This is the left side member of a laser engraver's frame, 576 mm long, and also the track for a travelling gantry. Measure from its centreline at mid-length, with the rear positive. V wheels, 23.9 mm across with a 5.2 mm flat rim and 45 degree flanks, run with their centres 20 mm above and below the centreline and press on it with up to 13 N; it may sag 0.1 mm. Cross beams meet its inner face at both ends and offer M5 threads at ±258 and ±278 mm. A 6 mm toothed belt lies along its top below the wheels, held at -270 and +277 mm by M5 slot nuts 10 mm wide with a 6 mm neck. M3 stop screws enter the outer face at -206 and +268 mm. Users read the gantry's place from -215 to +185 mm. Soft caps with a 4.45 mm peg close the ends. 20,000 a year, for a smoky room.

One section can be beam, wheel track and belt channel, so I extrude it in 6063: 20 x 20 mm, with a V-slot above and below. The slot is 6.1 mm deep, which leaves room for the belt under the wheels. With I about 7,000 mm⁴ and 496 mm between the cross beams, 13 N bends it by 13 x 496³ / (48 x 70,000 x 7,000) = 0.07 mm.

The sides are hollow behind a 1.5 mm wall, which a screw head would dent. So the four corner holes are counterbored 9.5 mm wide and 5.2 mm deep, and the heads bear on the solid core. The M3 holes go through that core into the far void, where the tap runs out. The core's 4.2 mm bore grips the caps' pegs.

The scale is cut 0.2 mm deep into the top land beside the slot, with a tick every 5 mm. Sawing, drilling and engraving come before anodising.

The model, in CadQuery:

```python
"""Left rail, about its middle. It lies along z, which points to the front, so places toward the rear have negative z; +y is up, and the outer face looks toward -x."""

import cadquery as cq

RAIL = 20
RAIL_CORNER = 1
RAIL_WALL = 1.5
V_MOUTH, THROAT, LIP = 9, 6.2, 1.8
SLOT_W, SLOT_FLOOR, SLOT_DEPTH = 11, 6.4, 6.1
CORE_D = 4.2  # tap drill of M5
CORE_SIDE = 4.8  # the core's flank, on which the corner screws bear
LINE_W, LINE_DEPTH = 1, 0.3  # fine lines along the closed faces
RAIL_LINE = 6.5
TICK_PITCH, TICK_DEPTH, TICK_FROM = 5, 0.2, 5.2
TICK_LONG, TICK_SHORT = 3.4, 1.8
RAIL_L = 576
BEAM_W = 40
BEAM_Y = (RAIL_L - BEAM_W) / 2
CORNER_YS = [end * (BEAM_Y + core * RAIL / 2) for end in (-1, 1) for core in (-1, 1)]
CORNER_BORE = 9.5
STOP_YS = STOP_FRONT, STOP_REAR = -206, BEAM_Y  # on both rails, so that the gantry is squared against either pair
STOP_DRILL = 16.5
M5_HOLE = 5.5
Y_SCALE = (-215, 400)


def both_sides(half):
    return half + [(-x, y) for x, y in reversed(half)]


def full_length(corners):
    """A polygon of corners (x, y), drawn out along the whole rail."""
    return cq.Workplane("XY", origin=(0, 0, -RAIL_L / 2)).polyline(corners).close().extrude(RAIL_L)


def v_slot():
    """A slot that opens toward +y, about its core."""
    top, floor = RAIL / 2, RAIL / 2 - SLOT_DEPTH
    return full_length(both_sides([(SLOT_FLOOR / 2, floor), (SLOT_W / 2, floor + (SLOT_W - SLOT_FLOOR) / 2), (SLOT_W / 2, top - LIP),
                                   (THROAT / 2, top - LIP), (THROAT / 2, top - (V_MOUTH - THROAT) / 2), (V_MOUTH / 2, top)]))


def fine_line():
    """A line in the face that looks toward +y."""
    return full_length([(-LINE_W / 2, RAIL / 2), (0, RAIL / 2 - LINE_DEPTH), (LINE_W / 2, RAIL / 2)])


def rail_profile():
    """20 x 20: V-slots above and below, closed and hollow at the sides."""
    inside = RAIL / 2 - RAIL_WALL
    slot, line = v_slot(), fine_line()
    void = (
        full_length(both_sides([(3.5, CORE_SIDE), (5.6, 6.9), (5.6, inside)]))
        .edges("|Z").edges("<X or >X").fillet(0.5)
    )
    core = cq.Workplane("XY", origin=(0, 0, -RAIL_L / 2)).circle(CORE_D / 2).extrude(RAIL_L)
    rail = cq.Workplane("XY").box(RAIL, RAIL, RAIL_L).edges("|Z").fillet(RAIL_CORNER).cut(core)
    for turn in (0, 180):
        rail = rail.cut(slot.rotate((0, 0, 0), (0, 0, 1), turn))
        rail = rail.cut(void.rotate((0, 0, 0), (0, 0, 1), turn + 90))
        for offset in (-RAIL_LINE, RAIL_LINE):
            rail = rail.cut(line.translate((offset, 0, 0)).rotate((0, 0, 0), (0, 0, 1), turn + 90))
    return rail


def ticks(scale):
    """(place along the rail, length) of each tick of a scale."""
    start, length = scale
    return [(start + k * TICK_PITCH, TICK_SHORT if k % 2 else TICK_LONG) for k in range(length // TICK_PITCH + 1)]


def tick_cut(length):
    """What a 90 degree cutter takes out of a rail's top face, along +x."""
    cut = (
        cq.Workplane("YZ")
        .polyline([(RAIL / 2 - TICK_DEPTH, 0), (RAIL / 2, -TICK_DEPTH), (RAIL / 2, TICK_DEPTH)])
        .close()
        .extrude(length)
    )
    for x in (0, length):
        cone = cq.Solid.makeCone(TICK_DEPTH, 0, TICK_DEPTH, cq.Vector(x, RAIL / 2, 0), cq.Vector(0, -1, 0))
        cut = cut.union(cq.Workplane(obj=cone))
    return cut.val()


def scale_cuts(scale):
    cuts = {length: tick_cut(length) for length in (TICK_SHORT, TICK_LONG)}
    return [cuts[length].moved(cq.Location(cq.Vector(TICK_FROM, 0, -place))) for place, length in ticks(scale)]


outer_face = cq.Workplane("ZY", origin=(-RAIL / 2, 0, 0))

result = (
    rail_profile()
    .copyWorkplane(outer_face)
    .pushPoints([(-y, 0) for y in CORNER_YS])
    .cboreHole(M5_HOLE, CORNER_BORE, RAIL / 2 - CORE_SIDE)
    .copyWorkplane(outer_face)
    .pushPoints([(-y, 0) for y in STOP_YS])
    .hole(3, STOP_DRILL)  # M3
    .cut(cq.Workplane("XY").newObject(scale_cuts(Y_SCALE)))
)
```
